- Sits in a soft plastic plate and takes the countersunk M2 screw (3.8 mm head) that holds one side of a small camera.
- It must turn through 40° and slide 3 mm by hand, stay where it is set, and stay in the plate when the camera is off.
- Datum: outer face of the plate's boss, depth measured inward.
- From 0 to 1.5 mm deep the plate has a recess 6.8 mm wide. From 1.5 to 2.7 mm the slot is 3.1 mm wide. It then widens at 45° to 4.2 mm and stays so to the inner face at 4.0 mm.
- The camera's side presses 0.25 mm into the inner face.
- The screw must not crush the plastic. The camera's weight is at most 0.2 N a side.
- Indoors, 1,000 a year.

The sleeve is a small round part with steps, so it is turned from 6061 aluminium bar, which is light and hard enough for an M2 head.

Its flange is 6.4 mm across and 1.5 mm thick. It fills the recess to the outer face and slides with 0.2 mm to spare on each side. The neck is 3.4 mm across in a slot of 3.1 mm, so the plastic grips it and holds the setting.

Behind the neck a bead of 4.0 mm snaps through the slot and keeps the sleeve in place. The chamfer on its end leads it in: at 0.5 mm it brings the end to 3.0 mm, 0.1 mm narrower than the slot, so the end starts in the slot. A chamfer of 0.3 mm would leave the end 3.4 mm across, 0.3 mm wider than the slot, and it would land on the plastic.

The length settles the crushing. The camera's side lies 3.75 mm from the outer face and the sleeve is 3.6 mm long, so the screw squeezes the plastic only 0.15 mm further before metal meets camera. The bore is 2.1 mm, with a 90° seat 3.8 mm across for the screw's head.

The model, in CadQuery:

```python
"""Camera sleeve. The flange's outer face is z = 0."""

import cadquery as cq

M2_CLEAR = 2.1
LEAD_IN = 0.5                   # brings the bead's end to 3.0, so that it starts in the plate's 3.1 slot
BOSS_HIGH = 1.5
SLEEVE_D, SLEEVE_LONG = 4.0, 3.6
FLANGE_D = 6.4
SLEEVE_SINK = 3.8               # 90 degree seat for the camera's M2 screw
NECK_D, NECK_LONG = 3.4, 1.2    # the bead behind the neck keeps the sleeve in its plate
SLEEVE_PROFILE = [(FLANGE_D / 2, 0), (FLANGE_D / 2, -BOSS_HIGH), (NECK_D / 2, -BOSS_HIGH), (NECK_D / 2, -BOSS_HIGH - NECK_LONG),
                  (SLEEVE_D / 2, -BOSS_HIGH - NECK_LONG - (SLEEVE_D - NECK_D) / 2), (SLEEVE_D / 2, LEAD_IN - SLEEVE_LONG), (SLEEVE_D / 2 - LEAD_IN, -SLEEVE_LONG)]

sleeve = (
    cq.Workplane("XZ")
    .polyline([(0, 0), *SLEEVE_PROFILE, (0, -SLEEVE_LONG)])
    .close()
    .revolve(360, (0, 0), (0, 1))
    .faces(">Z")
    .workplane(origin=(0, 0, 0))
    .cskHole(M2_CLEAR, SLEEVE_SINK, 90)
)

result = sleeve
```
